- Covers the roller bay on the left of a load-moving skate, as seen from the front. One per machine, 30 a year.
- Distances are ahead of or behind the turntable's axis, out from the centre line, and up from the floor.
- Side plate: outer face 577.5 out, from 275 ahead to 315 behind, top at 158. From 170 ahead its top slopes down at 20°. M6 threads: 160 ahead and 280 behind, at heights 40 and 135.
- Deck: top at 164. A flat cover on it ends 300 out.
- Under load the frame flexes, and the hood must not be strained by it. Rocking parts below reach 160.9.
- Nothing may stand above 170.
- Must stay reachable from the side: a pin and its keeper, 90 wide, at heights 81 to 144, on the axis; lifting points with 38 mm collars, 230 ahead and 140 behind, at 70; a brake, through an 84 mm hole, 227.5 behind at 79.
- Hands and boots touch it.

The hood carries no load, so 1.5 mm DC01 sheet does, powder coated black. Top, sloping nose, both end walls and side skirt are one blank, laser cut and bent, with small reliefs where the bends meet at the corners.

The frame's flexing decides the fastening. Only the skirt is screwed, through four 7 mm holes. The inner edge lies loose over the deck, 301.5 mm out, with 0.2 mm under it for paint, so the deck can move beneath it.

The top ends at 165.7 and keeps 3.3 mm over the rocking parts. From 170 ahead the nose follows the side plate down at 20°. End walls and skirt reach down to 22 mm above the floor.

The skirt has a 104 x 76 mm window for pin and keeper, two 44 mm holes round the lifting points and an 84 mm hole for the brake. So pin, brake and lifting gear are reached without taking the hood off. Edges are broken by 0.3 mm before bending, for the hands.

The part in CadQuery (millimetres):

```python
"""Left hood, as seen from the front: it lies toward -x, and ahead is toward -y. The origin is on the floor under the turntable."""

import math
import cadquery as cq

EDGE_BREAK = 0.3  # on the cut edges that a hand meets; screw holes lie under their screws and stay square
CLEAR = {3: 3.4, 4: 4.5, 5: 5.5, 6: 6.6, 8: 9, 10: 11, 12: 13.5}  # ISO 273 medium clearance holes
FAST_MODULE = 3
PINION_TEETH = 15
WHEEL_TEETH = 38
SLOW_MODULE = 4
CLUSTER_TEETH = 12
AXLE_TEETH = 24
COUPLING_TEETH = 15
AXLE_Z = 70
COUPLING_Z = 55
MOTOR_Z = 79
AXLE_Y = math.sqrt((SLOW_MODULE * (AXLE_TEETH + COUPLING_TEETH) / 2) ** 2 - (AXLE_Z - COUPLING_Z) ** 2)
CLUSTER_Y = AXLE_Y + math.sqrt((SLOW_MODULE * (AXLE_TEETH + CLUSTER_TEETH) / 2) ** 2 - (MOTOR_Z - AXLE_Z) ** 2)
MOTOR_Y = CLUSTER_Y + FAST_MODULE * (WHEEL_TEETH + PINION_TEETH) / 2
DRIVE_X = 372  # middle of a cassette
ROLLER_W = 80
BEARING_W = 22
SLEEVE_W = 28
LIP_T = 2
WEB_T, ROLLER_PITCH = 20, ROLLER_W + SLEEVE_W
ROLLER_X = [DRIVE_X + k * ROLLER_PITCH for k in (-1, 0, 1)]
SEAT_WAYS = (-1, 1, 1)  # the bearing seats of the three webs at WEB_X open inboard or outboard, toward the end from which they are bored
WEB_X = [x + ROLLER_PITCH / 2 - way * (BEARING_W + LIP_T - WEB_T) / 2 for x, way in zip(ROLLER_X, SEAT_WAYS)]
CASSETTE_OUT = WEB_X[2] + WEB_T / 2
BUSH_FLANGE_T = 2
ROCKER_PLAY, PIVOT_PAD_T = 1.5, 12  # the play at each end of a cassette takes the weldments' scatter
RED_X = 300  # the frame is bare to here; beyond lie the hoods
FRAME_FRONT = -275
FRAME_REAR = 315
FRAME_TOP = 158
SIDE_T = 20
DECK_T = 6
HOOD_T = 1.5
SIDE_IN = CASSETTE_OUT + BUSH_FLANGE_T + ROCKER_PLAY + PIVOT_PAD_T
SIDE_OUT, DECK_TOP = SIDE_IN + SIDE_T, FRAME_TOP + DECK_T
NOSE_Y = -170
NOSE_ANGLE = 20
BRAKE_WINDOW = 84  # in side plate and hood, on the motor's axis
HOOD_SIDE_SCREWS = [(y, z) for z in (40, 135) for y in (-160, 280)]
HOOD_BOTTOM, HOOD_GAP, HOOD_EDGE, HOOD_WINDOW = 22, 0.5, RED_X + 1.5, (104, 76, 112)
HOOD_Z = DECK_TOP + 0.2  # under the hoods' tops: room for their powder coat and the deck's
LIFT_POINTS, LIFT_HOLE = [(-230, 70), (140, 70)], 44


def outline(points):
    """A polygon; a point (x, y, r) is a rounded corner."""
    corners = [p[:2] for p in points]
    sketch = cq.Sketch().polygon(corners + corners[:1])
    for x, y, r in [p for p in points if len(p) == 3]:
        sketch = sketch.reset().vertices(cq.selectors.NearestToPointSelector((x, y, 0))).fillet(r)
    return sketch.reset()


def bent(points, t):
    """The section of sheet t thick that lies left of the line through the points, bent to an inside radius of t."""
    ways = [(cq.Vector(*b) - cq.Vector(*a)).normalized() for a, b in zip(points, points[1:])]
    near, far = [], []
    for point, a, b in zip(points, ways[:1] + ways, ways + ways[-1:]):
        other = cq.Vector(*point) + cq.Vector(-a.y - b.y, a.x + b.x) * (t / (1 + a.dot(b)))
        turn = a.cross(b).z
        radii = ([], []) if abs(turn) < 1e-9 else ([2 * t], [t]) if turn > 0 else ([t], [2 * t])
        near.append((*point, *radii[0]))
        far.append((other.x, other.y, *radii[1]))
    return outline(near + far[::-1])


def cut_edges(piece, t):
    """Where the cut faces of sheet or plate t thick meet its two skins.
    On pieces too long for the mill, or too thin for its vises, they are broken by hand; the laser cuts them square."""
    cuts, skins = [], []
    for face in piece.faces().vals():
        edges = face.Edges()
        is_cut = 2 * face.Area() < t * sum(edge.Length() for edge in edges)
        (cuts if is_cut else skins).extend(edges)
    return piece.newObject([edge for edge in cuts if any(edge.isSame(skin) for skin in skins)])


def between(x0, x1, y0, y1, z0, z1):
    return cq.Workplane("XY", origin=(x0, y0, z0)).box(x1 - x0, y1 - y0, z1 - z0, centered=False)


MOTOR_AT = (MOTOR_Y, MOTOR_Z)


def make_right_hood():
    """Screwed to the side plate; its inner edge lies loose over the deck, so that the frame may flex under it."""
    t, top, front, rear, out = HOOD_T, HOOD_Z + HOOD_T, FRAME_FRONT - HOOD_T - HOOD_GAP, FRAME_REAR + HOOD_T + HOOD_GAP, SIDE_OUT + HOOD_T
    drop = math.tan(math.radians(NOSE_ANGLE))
    nose, relief = top - (NOSE_Y - front) * drop, 3 * t
    side = cq.Workplane("YZ", origin=(SIDE_OUT, 0, 0))

    section = bent([(rear, HOOD_BOTTOM), (rear, top), (NOSE_Y, top), (front, nose), (front, HOOD_BOTTOM)], t)
    hood = cq.Workplane("YZ", origin=(HOOD_EDGE, 0, 0)).placeSketch(section).extrude(SIDE_OUT - HOOD_GAP - HOOD_EDGE)

    # corner reliefs
    hood = hood.cut(between(out - relief, out, NOSE_Y, rear, top - relief, top))
    hood = hood.cut(
        between(out - relief, out, -4, 4, -relief, 0)
        .rotate((0, 0, 0), (1, 0, 0), NOSE_ANGLE)
        .translate((0, NOSE_Y, top))
    )

    flange = bent([(out, top - 2 * relief), (out, top), (out - 2 * relief, top)], t)
    hood = hood.union(
        cq.Workplane("XZ", origin=(0, NOSE_Y + 3, 0)).placeSketch(flange).extrude(-(rear - relief - NOSE_Y - 3))
    )
    skirt = [(front + 1, HOOD_BOTTOM, 2), (rear - 1, HOOD_BOTTOM, 2), (rear - 1, top - relief), (NOSE_Y - (relief - 1) / drop, top - relief), (front + 1, nose - 1, 3)]
    hood = hood.union(side.placeSketch(outline(skirt)).extrude(t))

    openings = (
        cq.Sketch()
        .push([(0, HOOD_WINDOW[2])])
        .rect(*HOOD_WINDOW[:2])  # rocker pin and keeper
        .reset()
        .vertices()
        .fillet(10)
        .reset()
        .push(LIFT_POINTS)
        .circle(LIFT_HOLE / 2)
        .reset()
        .push([MOTOR_AT])
        .circle(BRAKE_WINDOW / 2)
        .reset()
    )
    hood = hood.cut(side.placeSketch(openings).extrude(t))
    hood = cut_edges(hood, t).chamfer(EDGE_BREAK)
    return hood.cut(side.pushPoints(HOOD_SIDE_SCREWS).circle(CLEAR[6] / 2 + 0.2).extrude(t))


result = make_right_hood().mirror("YZ")
```
